A robot's base axis must turn 180° each way and then stop dead. A pin on the turret pushes this swinging part over until a fixed block holds it.

Datum: the pivot axis, with x toward the base axis, which is 202 away. Heights are from the base's deck.
- Pivot: upright shoulder screw, 12 in diameter.
- Block: bridges the part with an opening 46 wide and 25 high; the opening's edges stand at x = 15, y = ±23.
- Pin: 22 in diameter, on a circle of radius 167 about the base axis; its lower end is 14 above the deck.
- A round case of radius 135 turns about the base axis, at the same height.
- The pin must be able to go just past the 180° point on either side.
- The drive's peak torque pushes the pin along its circle with 14.7 kN.
- Dust and oil; 400 a year.

The pin's path crosses the centreline 35 mm from the pivot, so the lever has to reach well beyond that. Its tip is 54 mm from the pivot, which still leaves 13 mm to the round case.

In plan it has a round of radius 11 at the pivot, a round of radius 6 at the tip, and straight flanks between. Pushed over by 39°, one flank meets the edge of the block's opening. The pin then bears on the other flank and stops about 1.4° past 180°.

That flank stands at about 45° to the pin's path, so the pin presses on it with about 21 kN. The two contacts are only about 2 mm apart along the lever. Most of the force therefore goes straight through to the block, and the pivot takes about 5 kN.

It is 24 mm high, which leaves 1 mm in the 25 mm opening and gives the pin about 10 mm of contact. The hole is reamed to 12.05, to swing freely. C45 flat bar is milled in two set-ups, tumbled to break the edges, and blackened.

The part in CadQuery (millimetres):

```python
"""Stop lever."""

import math
import cadquery as cq


def polar(r, angle, x=0, y=0):
    return (x + r * math.cos(math.radians(angle)), y + r * math.sin(math.radians(angle)))


def egg(plane, a, ra, b, rb):
    """Two circles, about the points a and b, joined by their tangents."""
    way = math.degrees(math.atan2(b[1] - a[1], b[0] - a[0]))
    side = math.degrees(math.acos((ra - rb) / math.dist(a, b)))
    p, q, r, s = polar(ra, way + side, *a), polar(ra, way - side, *a), polar(rb, way - side, *b), polar(rb, way + side, *b)
    return (
        cq.Workplane(plane)
        .moveTo(*p)
        .threePointArc(polar(ra, way + 180, *a), q)
        .lineTo(*r)
        .threePointArc(polar(rb, way, *b), s)
        .close()
    )


LEVER_L = 54
LEVER_W = 12
LEVER_T = 24
PIVOT_D = 12


def lever_outline():
    return egg("XY", (0, 0), PIVOT_D - 1, (LEVER_L - LEVER_W / 2, 0), LEVER_W / 2)


lever = (
    lever_outline()
    .extrude(LEVER_T)
    .faces(">Z")
    .workplane(origin=(0, 0, LEVER_T))
    .hole(PIVOT_D + 0.05)
)

result = lever
```
